- Function: back up the gate of a 200 mm vacuum valve. Balls spread the two plates, and this one braces on the rear flange. It need not seal.
- Datum: plate centre, inner face; z up.
- Flange: flat ring from 200.8 mm across outward, 8.5 mm behind the datum during travel.
- Balls: 24, 7 mm, centres 0.45 mm in front of the datum face, on a 172 mm circle. They roll 10.2 mm down to centre on the plate and push it back 1.8 mm.
- Carriage: slides 0.15 mm in front, notched to clear the heads of the stop spring's screws.
- Gate: four guide bushes, 10 mm outside, at (±69, ±26).
- Four leaf springs, 18 mm wide and 0.9 thick, sit on gate studs at (±31, ±65), 3.65 mm behind the datum, with 2.2 mm screw heads. Their tips press forward at z ±4.
- Stop spring: 0.91 mm strip below z −90, inner side, three holes at z −101.5, x 0 and ±12.
- Load 6.7 kN: 5.4 from 1.6 bar on the gate's 207 mm seal circle, and about 1.3 from the squeezed seal, at 2 N/mm; 1e-10 mbar, 250 °C.
- 400 yearly.

Since both faces see the same pressure, the plate can be pierced wherever the springs need room. It is a 216 mm disc of 316L, 6.7 mm thick, laser-cut, faced and milled. Its rim bears on the flange over a ring 7.6 mm wide.

- The ball ramps flatten from 17.5° to about 3°. Behind their deep ends 3.6 mm remains. The balls load it with 6,700 / (2π × 86) = 12.4 N/mm, 14.4 mm inside the support: 6 × 179 / 3.6² = about 83 MPa.
- The leaf springs lie in beds 19.4 mm wide. On the outer face, springs and screw heads would reach 6.7 + 0.9 + 2.2 = 9.8 mm, past the flange at 8.5.
- Between the windows in each bed, a ledge 16 mm long and 2.3 mm thick takes two spring tips.
- A 1 mm step sinks the stop spring below the inner face, so the carriage passes over it.
- The M4 holes for the stop go right through and trap no air.

The model, in CadQuery:

```python
"""Counter plate, lying on its inner face: y here is the brief's z, and z here points back to the flange."""

from math import acos, asin, cos, degrees, radians, sin, sqrt
import cadquery as cq

FLANGE_D = 254
SEAT_Y = 12.5
PORT_Z = FLANGE_D / 2
DRIVE_X = 40
PIVOT, LEVER_L, CRANK_L, CRANK_ANGLE, LONG_LINK, SHORT_LINK = (75, 521), 176, 39, 39, 110.2, 42
BUSH_D = 10
GATE_D = 216
PLATE_T = 6.7
PLATE_Y = 3.95
SPRING_STUDS = [(x, y) for x in (-31, 31) for y in (-65, 65)]
GUIDE_STUDS = [(x, y) for x in (-69, 69) for y in (-26, 26)]
BALL_D, BALL_CIRCLE, BALL_ANGLES, DETENT_D = 7, 172, (7.5, 22.5, 35, 46, 57, 82), 7.938  # in each quarter, clear of the studs
SPARE_RUN, SEAT_GAP = 1.5, 0.1  # from the carriage's lowest place to the detents' crests; metal to metal at the crests
LUG_Z = 128
STOP_STEP = 1
STOP_TOP = 90
STOP_SCREWS = [(x, -101.5) for x in (-12, 0, 12)]
LEAF_ARM = 53
LEAF_BEND = 1.5
LEAF_Y = 7.6
LEAF_WINDOW_W, LEDGE_L = 19.4, 16
LEDGE_T = LEAF_Y - PLATE_Y - LEAF_ARM * sin(radians(LEAF_BEND))


def polar(centre, radius, angle):
    return centre[0] + radius * cos(radians(angle)), centre[1] + radius * sin(radians(angle))


def linkage(angle):
    """The pins (x, z) at the stem's eye, the crank, the lever's tip and the carriage's lug."""
    crank, tip = polar(PIVOT, CRANK_L, angle - CRANK_ANGLE), polar(PIVOT, LEVER_L, angle)
    eye = DRIVE_X, crank[1] + sqrt(SHORT_LINK**2 - (crank[0] - DRIVE_X) ** 2)
    return eye, crank, tip, (0, tip[1] - sqrt(LONG_LINK**2 - tip[0] ** 2))


DEAD_CENTRE = 180 + degrees(acos(PIVOT[0] / (LEVER_L + LONG_LINK)))
OVERRUN = PORT_Z + LUG_Z - linkage(DEAD_CENTRE)[3][1]  # the carriage goes on this far after the gate has halted
LIFT = SEAT_Y - SEAT_GAP / 2 - PLATE_Y - PLATE_T  # of each plate, with the balls on their crests
BALLS = [polar((0, OVERRUN), BALL_CIRCLE / 2, side + way * a) for side in (0, 180) for way in (1, -1) for a in BALL_ANGLES]  # centred on the gate when it is locked


def detent_arch():
    """Centre (y, z) and radius of the arc that a detent follows beside its ball, and the angle from its crest to its deep end."""
    run = OVERRUN + SPARE_RUN
    radius = (run**2 + LIFT**2) / (2 * LIFT)
    return (-run, BALL_D / 2 - PLATE_Y - LIFT + radius), radius + (DETENT_D - BALL_D) / 2, degrees(asin(run / radius))


def detent_plate():
    """A disc with a detent for each ball in its inner face: 18 degrees at first and 3 where the gate is locked, so that the seal
    holds the lever on its stop. The grooves fit the balls closely, and harden as they are run in"""
    centre, radius, deep = detent_arch()
    cap = (
        cq.Workplane("XZ", origin=(0, 0, -radius))
        .moveTo(-DETENT_D / 2, 0)
        .threePointArc((0, DETENT_D / 2), (DETENT_D / 2, 0))
        .close()
        .revolve(180, (0, 0, 0), (1, 0, 0))
    )
    detent = (
        cq.Workplane("XZ")
        .moveTo(0, -radius)
        .circle(DETENT_D / 2)
        .revolve(deep, (0, 0, 0), (1, 0, 0))
        .union(cap)
        .union(cap.mirror("XZ").rotate((0, 0, 0), (1, 0, 0), deep))  # round ends
        .translate((0, *centre))
        .val()
    )
    return (
        cq.Workplane("XY")
        .circle(GATE_D / 2)
        .extrude(PLATE_T)
        .pushPoints(BALLS)
        .eachpoint(lambda loc: detent.moved(loc), combine="cut")
    )


# seat of the stop spring
stop_seat = (
    cq.Workplane("XY")
    .box(GATE_D, GATE_D, STOP_STEP, centered=(True, False, False))
    .translate((0, -STOP_TOP - GATE_D, 0))
)

x, y = SPRING_STUDS[-1]

# beds of the leaf springs
beds = (
    cq.Workplane("XY", origin=(0, 0, LEDGE_T))
    .rarray(2 * x, 1, 2, 1)
    .slot2D(2 * y + LEAF_WINDOW_W, LEAF_WINDOW_W, 90)
    .extrude(PLATE_T)
)

# windows, with a ledge between them
windows = (
    cq.Workplane("XY")
    .rarray(2 * x, y + (LEDGE_L + LEAF_WINDOW_W) / 2, 2, 2)
    .slot2D(y - (LEDGE_L + LEAF_WINDOW_W) / 2 + LEAF_WINDOW_W, LEAF_WINDOW_W, 90)
    .extrude(PLATE_T)
)

plate = (
    detent_plate()
    .cut(stop_seat)
    .cut(beds)
    .cut(windows)
    .pushPoints(GUIDE_STUDS)
    .circle(BUSH_D / 2)
    .cutBlind(PLATE_T)
    .pushPoints(STOP_SCREWS)  # M4
    .circle(2)
    .cutBlind(PLATE_T)
)

result = plate
```
